Forty of these stand in a ring inside a robot joint reducer and act as its fixed teeth, which makes 320,000 a year.

- Each lies loose in a half-open groove in an iron housing. The grooves are reamed to 6 mm, but vary by up to 0.008 mm either way.
- Bearing rings close the groove at both ends, 22 mm apart.
- Two hardened discs, side by side, press on it in turn with up to 910 N in work and 4.6 kN in an emergency stop. Each disc touches nearly half of its length.
- The pin should be free to roll in grease, yet its play adds directly to the lost motion of the robot's arm.
- It is slid in from one end, by hand, after the discs are in place.

A plain roller does this job, and at 320,000 a year it should start as wire. The blank is cropped and squared in a header, hardened right through and ground centreless. 100Cr6 suits rolling contact against hard discs.

The grooves vary more than the play allows, so one pin size can't fit them all. Pins are sorted from 5.99 to 6.01 mm in steps of 0.001 mm, and each groove gets the grade that leaves 0.002 mm between it and the unit's own pair of discs. For a 6 mm groove and discs ground exactly to size that is a pin of 5.998 mm.

The length is 21.8 mm, which leaves 0.1 mm at each end, so the bearing rings keep the pin in without pinching it. Chamfers of 0.4 mm lead it into the groove and cost little of the contact length.

The model, in CadQuery:

```python
"""Ring pin."""

import cadquery as cq

PIN_D = 6
PIN_ZONE_Z = (24, 46)
PIN_END_PLAY = 0.1  # at each end
PIN_L = PIN_ZONE_Z[1] - PIN_ZONE_Z[0] - 2 * PIN_END_PLAY
PIN_CHAMFER = 0.4
PIN_PLAY = 0.002  # off the pin's diameter: all its play where the discs press hardest

pin = (
    cq.Workplane("XY")
    .circle((PIN_D - PIN_PLAY) / 2)
    .extrude(PIN_L)
    .faces("<Z or >Z")
    .edges()
    .chamfer(PIN_CHAMFER)
)

result = pin
```
